Under each fork of a pallet truck a push rod ends in a cross tube, like a T. The rod is a flat bar 30 mm wide and 20 high; the tube is 26 mm outside, 20 inside and 121 long, and its middle is welded to the bar's end. The rod pushes with 26 kN at every lift, and the tube hands on 13 kN at each end, through bushes centred 52.5 mm from the middle. We want a brace for the corner between bar and tube, one on each side. The fork's walls stand 79 mm from the rod's centre line, and the bushes' flanges at the tube's ends must stay free. 1,200 a year.

Unbraced, the tube sticks out 37.5 mm from the bar's side to the bush. There 13 kN makes 488 N m, and on the tube's section that is about 435 MPa, more than S355 yields at. The brace has to carry that moment into the bar.

It is a flat triangle of 12 mm S355, cut by laser. One edge runs 38 mm along the tube, out to 53 mm from the middle, so it backs the bush's centre and stops 7.5 short of the tube's end. The other runs 90 mm along the bar, where the same moment makes only about 30 MPa. The slanted side falls from 38 to 8 mm, which leaves no feather edge to burn away in welding. At 12 mm it is thinner than bar and tube, so fillet welds fit on both faces.

The model, in CadQuery:

```python
"""Rod gusset. The origin is the corner where the bar's side, 15 from the rod's centre line, meets the tube, at half the thickness. X points along the rod to the tube, Y out along the tube."""

import cadquery as cq

PLATE = 12  # the brace's thickness


gusset = (
    cq.Workplane("XY")
    .workplane(offset=-PLATE / 2)
    .polyline([(0, 0), (0, 38), (-10, 38), (-90, 8), (-90, 0)])
    .close()
    .extrude(PLATE)
)

result = gusset
```
